- Turns a potentiometer's shaft with a servo's output gear, so that the controller reads the true angle.
- Datum: the roof of a socket in the gear's underside, on the gear's axis.
- Socket: 5.6 x 3.4 mm, corners of 0.3 mm, 2.6 mm deep, with a flared mouth. A bearing lies 2.9 mm below the datum.
- Shaft: 3 mm across with two flats 1.6 mm apart. Its tip is 0.2 mm below the datum and the flats are 3 mm long.
- The two axes may lie up to 0.1 mm apart in any direction; the shaft must not be pushed sideways by this.
- No free play in rotation, to either side. The only load is the potentiometer's friction.
- It is pushed into the gear first; the gear is then lowered onto the shaft.
- 20,000 a year.

Rotation without play, yet with freedom sideways, means being tight in one direction and loose in the other at each end. The coupler is a small frame, 5.66 x 3.1 mm and 2.4 mm high. Its length is 0.06 mm tight in the socket, while its width leaves 0.15 mm to slide each way. The shaft spreads the sides by 0.04 mm each, so 0.11 mm of this remains: enough for the 0.1 mm between the axes, as long as the width is moulded no larger than 3.12 mm.

The slot is 1.52 mm wide, so its sides spring onto the 1.6 mm flats. It is 4 mm long, which lets the 3 mm shaft move 0.33 mm each way along it before the edges of the flats meet the slot's rounded corners. The two slides are at right angles and together cover an offset in any direction.

Acetal suits this: it springs, slides on metal without grease and moulds to size. The walls are about 0.8 mm all round, thin enough to give. Chamfers of 0.25 mm on the top outer edge and on the slot's lower edge lead it into the socket and onto the shaft.

CAD program (CadQuery, mm):

```python
"""Coupler. An acetal frame between the output gear and the potentiometer's blade.
Its underside is at z = 0; its top, at z = 2.4, lies against the roof of the socket"""

import cadquery as cq

SOCKET_L = 5.6
POT_BLADE = 1.6
COUPLER_W, COUPLER_H, COUPLER_R, COUPLER_SLOT_L, BLADE_GRIP, END_GRIP = 3.1, 2.4, 0.4, 4, 0.08, 0.06

slot = (
    cq.Workplane("XY")
    .box(COUPLER_SLOT_L, POT_BLADE - BLADE_GRIP, COUPLER_H, centered=(True, True, False))
    .edges("|Z").fillet(COUPLER_R)
)
coupler = (
    cq.Workplane("XY")
    .box(SOCKET_L + END_GRIP, COUPLER_W, COUPLER_H, centered=(True, True, False))
    .edges("|Z").fillet(COUPLER_R)
    .faces(">Z").edges().chamfer(0.25)  # lead-ins
    .cut(slot)
)
slot_mouth = coupler.faces("<Z").val().innerWires()[0].Edges()
coupler = coupler.newObject(slot_mouth).chamfer(0.25)

result = coupler
```
